Two pads steady the moving mast of a driverless pallet stacker where it leaves the fixed rails; 240 are needed a year. Each sits at the top of a fixed rail's flange, which is 15 mm thick and 31 mm wide and has an M6 thread, 12 mm deep, in its end, 14 mm from the free edge. A steel guide strip, 30 mm wide, slides up and down past the flange's inner face, 10 mm away; it starts 3 mm beyond that free edge.

Under load the strip leans away, onto a roller. It touches the pad only when the empty mast rocks on a floor joint, with up to about 1 kN. The place is dusty and greased at best now and then.

The pad must slide on painted steel with little grease, so it is acetal. It is a hook: an 8 mm head lies on the flange's end under one M6 screw, and a 9.5 mm leg hangs 50 mm down in the 10 mm gap. The 0.5 mm left is the mast's play.

The leg is 24 mm wide, which keeps it within both strip and flange. Its flat face is 48 mm long, so 1 kN presses with 0.9 MPa. Both ends of that face are bevelled so that no edge scrapes the strip.

The outline is milled from plate. A round cutter cannot leave a sharp inner corner, so a 5.4 mm relief there lets the hook sit square on the flange. At 240 a year a mould would not pay.

CAD program (CadQuery, mm):

```python
"""Wear pad."""

import cadquery as cq

CLEAR = {3: 3.4, 4: 4.5, 5: 5.5, 6: 6.6, 8: 9, 10: 11, 12: 13.5}
RAIL_WALL = 15
PAD_W = 24
PAD_T = 9.5
PAD_L = 50
PAD_HEAD = 8

PAD_OUTLINE = [(-RAIL_WALL, 0), (0, 0), (0, -PAD_L), (PAD_T - 2, -PAD_L), (PAD_T, 5 - PAD_L), (PAD_T, PAD_HEAD - 5), (PAD_T - 2, PAD_HEAD), (-RAIL_WALL, PAD_HEAD)]
PAD_RELIEF, PAD_RELIEF_AT = 5.4, (-1.6, -1.6)


def make_wear_pad():
    """Hangs over the top of the outer rail's flange, between it and the guide strip."""
    relief = cq.Workplane("YZ").center(*PAD_RELIEF_AT).circle(PAD_RELIEF / 2).extrude(PAD_W / 2, both=True)
    hole = cq.Workplane("XY").center(0, -RAIL_WALL / 2).circle(CLEAR[6] / 2).extrude(50, both=True)
    return (
        cq.Workplane("YZ")
        .polyline(PAD_OUTLINE)
        .close()
        .extrude(PAD_W / 2, both=True)
        .cut(relief)
        .cut(hole)
    )


result = make_wear_pad()
```
